A child opens this clear red lid with one finger to reach the cell in a toy spider's abdomen, an ellipsoid of half-axes 24.7 (x, across), 26.3 and 19.6 mm, tipped 20° down at the rear. From its centre (y rearward, z up), the opening starts at y −10.45 as a strip 8.5 mm wide and flares to 27.3 mm down the back. Sockets of 2.2 mm at (−2, 17.6) begin 4.25 mm either side of the middle and are 1.9 mm deep; sprung rods of 2.5 mm at (−3.2, 9.1), with tips 2 mm from the middle, can yield 0.7 mm; and 2.4 mm posts stand at (3.7, 18.3), from 4.25 mm outward, and at (19.1, −3.2), from 12 mm outward. It must stay shut, and open at 75°; make 100,000 a year.

The lid is a 1.2 mm shell of red polycarbonate, which is clear and tough enough for thin hinge pins. It stands 0.25 mm proud of the abdomen and leaves a gap of 0.15 mm, or 0.45 mm at the strip's front end.

The hinge lies 8 mm behind the strip's front end, so pressing there lifts the door and no handle is needed. Two 2 mm pins form the hinge.

Under each edge of the strip a rib widens into a cam of 8.05 mm radius round the hinge. The rods' near sides are at 8.6 − 1.25 = 7.35 mm, so they yield 0.7 mm while the lid turns. At either end of the travel a flat on the cam lets the rod come back, but keeps it pressed by 0.06 mm. The lid then neither rattles nor drifts.

Two 2.2 mm lugs, 5.2 mm below the hinge, meet the upper posts at 75°. The door's edge rests on the lower posts when shut.

CAD program (FreeCAD, mm):

```python
"""Hatch. Pressing the front of the strip lifts the door. Two detents hold it shut or open against 4 N there, and two lugs stop it under the abdomen's crown."""

import math
import FreeCAD as App
import Part
from FreeCAD import Vector

WALL = 1.2
LEAD_IN = 0.3
ABDOMEN_RADII = (24.7, 26.3, 19.6)
ABDOMEN_TILT = -20
STRIP_W, STRIP_FRONT, DOOR_W, DOOR_SILL, DOOR_FLARE = 8.2, -10, 27, -9, (-6.8, -2.6, 0, 3.6)
HATCH_PROUD = 0.25
HATCH_FACING = 45
HATCH_PULL = 56
HATCH_OPENS = 75
HATCH_PIVOT, HATCH_NICK = Vector(0, -2, 17.6), (3.8, 0.8, -15.4)      # nick: length, width, place
HATCH_PIN, HATCH_RIB, HATCH_RIB_END = (2, 1.9), 4.4, 7      # diameter and length; depth and lowest z of the two ribs
STOP_LUG, DETENT = (5.2, 268, 2.2), (8.6, 262, 2.5)     # distance and bearing from the pivot, diameter
DETENT_BITE = 0.7
DETENT_PRELOAD = 0.06
DETENT_RAMP = 38
CELL_TILT = -12
ORIGIN = Vector(0, 0, 0)
X, Y, Z = Vector(1, 0, 0), Vector(0, 1, 0), Vector(0, 0, 1)
LUG_AT = HATCH_PIVOT + App.Rotation(X, STOP_LUG[1]).multVec(Y) * STOP_LUG[0]


def peg(at, d, length):
    """A peg with a lead-in at its tip."""
    bar = Part.makeCylinder(d / 2, length, at, X)
    return bar.makeChamfer(LEAD_IN, [e for e in bar.Edges if e.CenterOfMass.x > at.x + length - 0.01])


def ellipsoid(radii, inset=0):
    a, b, c = (r - inset for r in radii)
    matrix = App.Matrix()
    matrix.scale(c, b, a)
    # the poles lie on the X axis and the seam underneath
    return Part.makeSphere(1).transformGeometry(matrix).rotated(ORIGIN, Y, 90)


def both_sides(*shapes):
    return [*shapes, *(shape.mirror(ORIGIN, X) for shape in shapes)]


def egg(inset=0):
    return ellipsoid(ABDOMEN_RADII, inset).rotated(ORIGIN, X, ABDOMEN_TILT)


def rounded_block(width, length, height, radius):
    """A block with rounded upright edges, centred in x, from y = 0 and z = 0."""
    block = Part.makeBox(width, length, height, Vector(-width / 2, 0, 0))
    return block.makeFillet(radius, [e for e in block.Edges if e.BoundBox.ZLength > height / 2])


def hatch_zone():
    """What the hatch takes of the abdomen: a narrow strip on the crown, which flares into a door down the back."""
    strip, door = STRIP_W / 2, DOOR_W / 2
    lift = App.Rotation(X, -16).multVec(Z)        # the flare's edge runs the way that the door lifts there
    crown = rounded_block(STRIP_W, 15, 20, 2.2).translated(Vector(0, STRIP_FRONT, 9))

    curve = Part.BSplineCurve()
    curve.interpolate(
        Points=[Vector(x, y, 0) for x, y in zip((strip, strip + 2.8, door - 2.2, door), DOOR_FLARE)],
        InitialTangent=Vector(0.1, 1, 0),
        FinalTangent=Vector(0, 1, 0),
    )
    right, left = both_sides(curve.toShape())
    low, high = DOOR_FLARE[0], DOOR_FLARE[-1]
    back = Part.makePolygon([Vector(door, high, 0), Vector(door, 15, 0), Vector(-door, 15, 0), Vector(-door, high, 0)])
    front = Part.makePolygon([Vector(-strip, low, 0), Vector(-strip, low - 8, 0), Vector(strip, low - 8, 0), Vector(strip, low, 0)])
    profile = Part.Face(Part.Wire([right, *back.Edges, left, *front.Edges]))
    facing = App.Rotation(X, -HATCH_FACING)
    profile.Placement = App.Placement(facing.multVec(Z) * 19.2 - lift * 10, facing)
    flare = profile.extrude(lift * 18)

    panel = rounded_block(DOOR_W, 22, 25, 1.8).translated(Vector(0, DOOR_SILL, -34))
    panel = panel.rotated(ORIGIN, X, 90 + CELL_TILT)
    return crown.fuse([flare, panel]).removeSplitter()


def hatch_cheek():
    """A rib under the strip's edge, which widens into a cam. The detent rides on its arc, and still presses on a flat at either end"""
    reach, bearing, d = DETENT
    flat = reach * math.cos(math.radians(DETENT_RAMP)) - d / 2 + DETENT_PRELOAD

    major, minor = (r + HATCH_PROUD - HATCH_RIB - 0.2 for r in ABDOMEN_RADII[1:])
    tilt = App.Rotation(X, ABDOMEN_TILT)
    ellipse = Part.Ellipse(tilt.multVec(Y) * major, tilt.multVec(Z) * minor, ORIGIN)
    hollow = Part.Face(Part.Wire([ellipse.toShape()])).extrude(X * STRIP_W)
    rib = Part.makeBox(STRIP_W, 30, 20, Vector(0, 0, HATCH_RIB_END)).cut(hollow)

    cam = Part.makeCylinder(reach - d / 2 + DETENT_BITE, STRIP_W, HATCH_PIVOT, X)
    for facing in (bearing + DETENT_RAMP, bearing - HATCH_OPENS - DETENT_RAMP):
        beyond = Part.makeBox(STRIP_W, 10, 30, Vector(0, flat, -15))
        cam = cam.cut(beyond.rotated(ORIGIN, X, facing).translated(HATCH_PIVOT))

    # the sides draft along the pull
    pull = App.Rotation(X, -HATCH_PULL)
    sections = []
    for height, inset in ((30, 0), (-2, 32 * math.tan(math.radians(0.55)))):
        x, y = 0.8 - inset, 30 - inset
        middle = STRIP_W / 2 - 0.65
        corners = [(middle - x, -y), (middle + x, -y), (middle + x, y), (middle - x, y), (middle - x, -y)]
        sections.append(Part.makePolygon([pull.multVec(Vector(u, v, height)) for u, v in corners]))
    slab = Part.makeLoft(sections, True, True)
    return rib.fuse(cam).removeSplitter().common(slab).common(egg(WALL / 3))


root = X * (STRIP_W / 2 - 0.5)

length, width, place = HATCH_NICK
r = width / 2
a = length / 2 - r
slot = Part.Wire([
    Part.LineSegment(Vector(-a, place - r, 0), Vector(a, place - r, 0)).toShape(),
    Part.Arc(Vector(a, place - r, 0), Vector(a + r, place, 0), Vector(a, place + r, 0)).toShape(),
    Part.LineSegment(Vector(a, place + r, 0), Vector(-a, place + r, 0)).toShape(),
    Part.Arc(Vector(-a, place + r, 0), Vector(-a - r, place, 0), Vector(-a, place - r, 0)).toShape(),
])
nick = Part.Face(slot).extrude(Z * 30).rotated(ORIGIN, X, -HATCH_PULL).cut(egg(0.1))

hatch = egg(-HATCH_PROUD).cut(egg(WALL - HATCH_PROUD))
hatch = hatch.common(hatch_zone()).cut(nick)
hatch = hatch.fuse(both_sides(hatch_cheek())).removeSplitter()
pegs = [peg(root + at, d, HATCH_PIN[1] + 0.5) for at, d in ((HATCH_PIVOT, HATCH_PIN[0]), (LUG_AT, STOP_LUG[2]))]
hatch = hatch.fuse(both_sides(*pegs)).removeSplitter()

result = hatch
Part.show(result)
```
